Three leads pass from an arm tube into a drone's motor pod, where they are soldered to a circuit board. When someone unplugs the pod, the pull must not reach the solder. We need something in the tube's end that holds the leads.

The tube's bore is 27 mm. There is room from 1 mm inside its end inward for 20 mm. The leads lie side by side in a level row, 3 mm above the tube's axis: two power leads of 4 mm, centred 3.4 mm either side of the middle, and a 2.5 mm signal lead between them. By the time this part is fitted, the board is on one end of the leads and a plug wider than the row is on the other.

The pull is by hand, with no figure set. Expect damp, and vibration from a rotor at up to 6,200 rpm. Quantity: 480 a year.

A rubber grommet locked in the pod can hold the leads without a screw or clip. It reaches into the tube's end with a disc 3 mm thick, well within the 20 mm of room. I have it moulded in EPDM, as its stepped shape can't be cut from sheet.

The disc is 26 mm across, 0.5 mm clear of the 27 mm bore all round, so it slides in and out of the tube with the pod. The grommet's slot is 10.4 × 3.6 mm, centred 3 mm above the axis to match the leads. The row of leads measures 10.8 × 4 mm, so the rubber grips both power leads. The thinner signal lead is held between them rather than squeezed.

Both ends of the leads are already fitted, so the grommet can't be threaded on. A 0.4 mm slit from the slot to the upper edge lets it open and go over them from the side. The pod's cable entry then presses the slit shut. How hard a pull it holds is to be tested.

A plain disc wedged in the tube keeps only a pull from the arm's side off the solder. The plug lies deeper in the tube, so such a disc must come out before the pod can be unplugged, and whoever draws the pod off drags it out by the soldered ends. So the grommet is fixed to the pod instead. Its neck fills the pod's cable entry, which is 19 mm wide, round above and flat 3 mm below the axis. The neck is 19.6 mm across, 3% over, so it sits tight.

On the board's side a lip 23 mm wide and 2 mm thick keeps the neck from being drawn through. The lip is curved to lie against the wall of the pod's round room, 64 mm across; a flat one would foul that wall by 2 mm at its ends. The slot alone may let the leads slip, so a cable tie 2.5 mm wide goes tight round all three, against the lip. The power leads are soldered only 4 mm past the tie, so they are left long enough to bow on their way down to the board, and the rubber's give doesn't pull at the solder. Grommet and tie go on the leads, and the neck into the entry, before the pod's two halves are closed.

CAD program (FreeCAD, mm):

```python
"""Cable grommet, drawn flat: -X is up in the drone, and Z runs along the tube, toward the board."""

import FreeCAD as App
import Part
from FreeCAD import Vector

ARM_D, ARM_WALL = 30, 1.5
DISC_PLAY = 1               # in the tube's bore: the disc comes and goes with the pod
STRETCH = 0.97              # the pod's cable entry, as a share of the neck's free diameter
SEAL_T = 3
LOOM_Z, LOOM = 3, (10.4, 3.6)   # the slot that grips the three leads where they enter the pod
ENTRY_D, ENTRY_FLOOR = 19, 3    # the cable entry is round above, and flat below the axis
NECK_L = 11.7               # it ends within the lip
ROOM_D, ROOM_Z = 64, 45     # the pod's round room, and its axis from the disc's face
LIP_W, LIP_T = 23, 2        # a cable tie round the leads bears on the lip

disc = Part.makeCylinder((ARM_D - 2 * ARM_WALL - DISC_PLAY) / 2, SEAL_T)

# neck, in the pod's cable entry
neck = Part.makeCylinder(ENTRY_D / STRETCH / 2, NECK_L, Vector(0, 0, SEAL_T))
neck = neck.cut(Part.makeBox(ENTRY_D, 2 * ENTRY_D, ROOM_Z, Vector(ENTRY_FLOOR, -ENTRY_D, 0)))

# lip, against the room's wall
lip_l = ENTRY_FLOOR + ENTRY_D / 2
room_axis = Vector(-ENTRY_D / 2, 0, ROOM_Z)
lip = Part.makeCylinder(ROOM_D / 2, lip_l, room_axis, Vector(1, 0, 0))
lip = lip.cut(Part.makeCylinder(ROOM_D / 2 - LIP_T, lip_l, room_axis, Vector(1, 0, 0)))
lip = lip.common(Part.makeBox(lip_l, LIP_W, ROOM_Z, Vector(-ENTRY_D / 2, -LIP_W / 2, 0)))

grommet = disc.multiFuse([neck, lip]).removeSplitter()

r = LOOM[1] / 2
y = LOOM[0] / 2 - r
x0, x1 = -LOOM_Z - r, -LOOM_Z + r
slot = Part.Face(Part.Wire([
    Part.LineSegment(Vector(x1, -y, 0), Vector(x1, y, 0)).toShape(),
    Part.Arc(Vector(x1, y, 0), Vector(-LOOM_Z, y + r, 0), Vector(x0, y, 0)).toShape(),
    Part.LineSegment(Vector(x0, y, 0), Vector(x0, -y, 0)).toShape(),
    Part.Arc(Vector(x0, -y, 0), Vector(-LOOM_Z, -y - r, 0), Vector(x1, -y, 0)).toShape(),
])).extrude(Vector(0, 0, ROOM_Z))
slit = Part.makeBox(ARM_D, 0.4, ROOM_Z, Vector(-LOOM_Z - ARM_D, -0.2, 0))   # to go over the leads

result = grommet.cut(slot).cut(slit).removeSplitter()
Part.show(result)
```
